Design the small cover for a grease port in a cast bending head. The port is a Ø20 hole in a flat machined on the head's round side. From the cover's centre, the port's axis lies 18 mm down, and the flat reaches 39 mm up and 42 mm down, where the head's rear plate stands 5 mm proud of it. The casting tapers, so the flat narrows from 47 mm at its top to 37 mm at its bottom. Four M4 threads in the flat form a rectangle 28 mm wide and 60 mm high about the same centre. A screw plug, M10 x 1 with an 8 mm thread and an Ø18 head, must screw into the cover on the port's axis, so that grease can be added without taking the cover off. There is no pressure, only splashed grease inside and dust outside. With two on every head, 80 are needed a year.

The plug has to hold in the cover itself, and that sets the thickness. With 4 mm of aluminium the M10 x 1 thread has four turns, enough for a plug without pressure. The rest of its thread stands freely in the Ø20 port.

The outline is 42 x 76 mm with 3 mm corners. It ends 1 mm short of the flat's top and 4 mm short of the rear plate. Below its middle it is wider than the flat, and its lower corners stand 2 mm over each edge. The port stays covered all the same: cover and flat meet over at least 10 mm all round it. Four Ø4.5 holes match the threads, with 7 mm from their centres to the long edges and 8 to the short ones.

I take 6061-T6 sheet, which taps cleanly and does not rust under chipped paint. The blank is laser cut with its screw holes, then tapped, and powder coated with the M10 x 1 thread plugged. Nothing needs folding or milling.

The part in build123d (millimetres):

```python
"""Lid."""

import math
from build123d import *

PITCH = {3: 0.5, 4: 0.7, 5: 0.8, 6: 1, 8: 1.25, 10: 1.5, 12: 1.75, 16: 2, 20: 2.5}
CLEARANCE = {3: 3.4, 4: 4.5, 5: 5.5, 6: 6.6, 8: 9, 10: 11, 12: 13.5, 16: 17.5}
LID = (42, 76, 4)
LID_SCREWS = [(i * 14, j * 30) for i in (-1, 1) for j in (-1, 1)]
LID_PLUG_AT = (0, -18)
DOWN = (Align.CENTER, Align.CENTER, Align.MAX)


def seats(points, z=0, way=1):
    """Places on the level z that look up, or down."""
    return [Location((x, y, z), (0 if way > 0 else 180, 0, 0)) for x, y in points]


def rounded(*points):
    """A face through corners (x, y) or (x, y, radius)."""
    edges, ends = [], []
    for before, corner, after in zip(points[-1:] + points[:-1], points, points[1:] + points[:1]):
        at = Vector(*corner[:2])
        a, b = (Vector(*before[:2]) - at).normalized(), (Vector(*after[:2]) - at).normalized()
        radius, half = corner[2] if len(corner) > 2 else 0, math.radians(a.get_angle(b)) / 2
        reach = radius / math.tan(half) if radius else 0
        ends.append((at + a * reach, at + b * reach))
        if radius:
            edges.append(Edge.make_three_point_arc(ends[-1][0], at + (a + b).normalized() * (radius / math.sin(half) - radius), ends[-1][1]))
    edges += [Edge.make_line(a[1], b[0]) for a, b in zip(ends, ends[1:] + ends[:1]) if (a[1] - b[0]).length > 1e-6]
    face = Face(Wire.combine(edges)[0])
    return face if face.normal_at().Z > 0 else -face


def panel(x0, x1, y0, y1, radius=0):
    return rounded((x0, y0, radius), (x1, y0, radius), (x1, y1, radius), (x0, y1, radius))


def slab(face, z0, z1, mode=Mode.ADD):
    extrude(Pos(0, 0, z0) * face, amount=z1 - z0, dir=(0, 0, 1), mode=mode)


def bore(places, d, depth, lead=0):
    with Locations(*places):
        Cylinder(d / 2, depth, align=DOWN, mode=Mode.SUBTRACT)
        if lead:
            Cone(d / 2, d / 2 + lead, lead, align=DOWN, mode=Mode.SUBTRACT)


def tap(places, size, depth, drilled=None, pitch=None):
    """A thread at its major diameter, and the tap drill beyond it."""
    bore(places, size, depth)
    if drilled != depth:
        bore(places, size - (pitch or PITCH[size]), drilled or depth + 2 * PITCH[size])


def tap_through(places, size, depth):
    tap(places, size, depth, depth)


def about(centre, size):
    return centre[0] - size[0] / 2, centre[0] + size[0] / 2, centre[1] - size[1] / 2, centre[1] + size[1] / 2


with BuildPart() as lid:
    slab(panel(*about((0, 0), LID), 3), 0, LID[2])
    bore(seats(LID_SCREWS, LID[2]), CLEARANCE[4], LID[2])
    tap_through(seats([LID_PLUG_AT], LID[2]), 10, LID[2])

result = lid.part
```
